Each knee of a toy figure has two pivots, 10 mm apart, so that the shin can fold flat against the thigh. One link at the front and one at the rear hold the two beams together.

- The beams are 10 mm thick and 9.9 mm wide, with round ends. Each has a 7.3 mm hole at its end, with an 8 mm mouth, 0.85 mm deep, at each face before it steps down to the bore, and a straight land 2.3 to 3.9 mm deep.
- Front and rear links enter the same holes, so each may use less than 5 mm of depth.
- The link must not stand out past the beams' edges.
- Standing, a pivot sees up to 25 N mm, shared by two links. Friction has to hold it.
- A child pushes it in by hand, again and again.
- Outside, midway between the pivots, it offers a peg for add-on parts with the same holes.

200,000 are needed each year.

Two pegs on a thin plate do the job. The plate is 1.5 mm thick and 9.6 mm wide, just inside the beams' edges, with round ends. Each peg is 4.8 mm long, so the tips of front and rear links stay 0.4 mm apart inside the beam.

A peg must grip in every hole that the moulds produce. Each is hollow and split into two fingers, with pads 0.15 mm outside the bore that press on its straight land. I expect 47 N mm from one peg and 26 at the loose end of the tolerances. With two to a pivot, even the worst case is twice the 25 N mm asked.

The outer peg stands on a 0.8 mm plinth and isn't split. It goes slightly oval instead, so it is slimmer, 7.0 mm, and its pads stand only 0.05 mm outside the bore.

Acetal springs back after many uses and turns smoothly in the beams. The mould parts under the plate, and the core pins draw first, which lets the pads bend in as they leave the cavity.

The model, in CadQuery:

```python
"""Knee link. The two-to-one converter: two split pegs down, one closed peg up."""

from math import radians, tan
import cadquery as cq

PITCH = 10
HALF = PITCH / 2
MOUTH_D = 8
MOUTH_DRAFT = 3
BORE_D = 7.3
PEG_D, PEG_L, PEG_HOLLOW = 7.2, 4.8, 5  # the shank slides in the bore
COLLAR_D, COLLAR_H, COLLAR_RUN = 7.8, 0.7, 0.4
PRELOAD = 0.15  # each finger's pad stands so far outside the bore, and is drawn free
PAD_R, PAD_AT, PAD_L, PAD_RAMP, PAD_LEAD = 3.55, 3.2, 0.4, 0.8, 9
SPLIT_W, SPLIT_ROOT, SPLIT_DRAFT = 1.8, 0.4, 2  # a peg goes in with 22 N and holds 47 N mm; at the ends of the tolerances 12 to 41 N and 26 to 88 N mm
CLOSED_PRELOAD, CLOSED_SLIM = 0.05, 0.1  # a peg without a split goes oval instead
LEAD = 0.3  # lead-in chamfer
DRAFT = 1
FINE_DRAFT = 0.55
EDGE_R = 0.3
LINK_T, LINK_W, LINK_PLINTH = 1.5, 9.6, 0.8
SIDES = (1, -1)


def slope(angle):
    return tan(radians(angle))


def turned(points):
    """An outline of (radius, z) points turned about z."""
    return cq.Workplane("XZ").polyline(points).close().revolve(360, (0, 0, 0), (0, 1, 0))


def shank(length, slim=0):
    """Collar and shank of the system's peg as (radius, height) points."""
    r, foot = PEG_D / 2 - slim, COLLAR_H + COLLAR_RUN
    return [(0, 0), (COLLAR_D / 2, 0), (COLLAR_D / 2 - COLLAR_H * slope(MOUTH_DRAFT), COLLAR_H), (r, foot), (r, length)]


def pads(at, preload=PRELOAD, slim=0):
    """A peg's tip: two pads, toward +y and -y, each with a ramp behind and a long lead-in."""
    r, tip = PAD_R - slim, at + PEG_L - PAD_AT
    out, nose = BORE_D / 2 + preload - r, r - (tip - LEAD - at - PAD_L) * slope(PAD_LEAD)
    pad = turned([(0, at - 2 * PAD_RAMP), (r - 2 * out, at - 2 * PAD_RAMP), (r, at), (r, at + PAD_L), (nose, tip - LEAD), (nose - LEAD, tip), (0, tip)])
    return pad.translate((0, out, 0)).union(pad.translate((0, -out, 0)))


def core_pin(length=PEG_L, root=SPLIT_ROOT):
    """The hollow of a peg, from its tip down to its foot, with the split between its fingers unless root is None."""
    r = PEG_HOLLOW / 2
    hollow = turned([(0, 0), (r - length * slope(FINE_DRAFT), 0), (r, length), (0, length)])
    if root is not None:
        w, knee = SPLIT_W / 2, root + SPLIT_W / 2
        tip = w + (length - knee) * slope(SPLIT_DRAFT)
        split = (
            cq.Workplane("YZ")
            .moveTo(-w, knee)
            .threePointArc((0, root), (w, knee))
            .lineTo(tip, length)
            .lineTo(-tip, length)
            .close()
            .extrude(MOUTH_D / 2 + LEAD, both=True)
        )
        hollow = hollow.union(split)
    return hollow


def peg(root=SPLIT_ROOT):
    """A hollow peg that stands on z = 0, split down to root, or closed."""
    preload, slim = (CLOSED_PRELOAD, CLOSED_SLIM) if root is None else (PRELOAD, 0)
    return (
        turned([*shank(PAD_AT + PAD_L / 2, slim), (0, PEG_L - LEAD)])
        .union(pads(PAD_AT, preload, slim))
        .cut(core_pin(PEG_L, root))
    )


link = (
    cq.Workplane("XY")
    .slot2D(PITCH + LINK_W, LINK_W)
    .extrude(LINK_T, taper=DRAFT)
    .faces(">Z")
    .edges()
    .fillet(EDGE_R)
)
plinth = (
    cq.Workplane("XY", origin=(0, 0, LINK_T))
    .circle(COLLAR_D / 2 + LINK_PLINTH * slope(MOUTH_DRAFT))
    .extrude(LINK_PLINTH, taper=MOUTH_DRAFT)
)
link = link.union(plinth).union(peg(root=None).translate((0, 0, LINK_T + LINK_PLINTH)))

link_peg = peg().rotate((0, 0, 0), (0, 0, 1), 90).rotate((0, 0, 0), (1, 0, 0), 180)
for s in SIDES:
    link = link.union(link_peg.translate((s * HALF, 0, 0)))

result = link
```
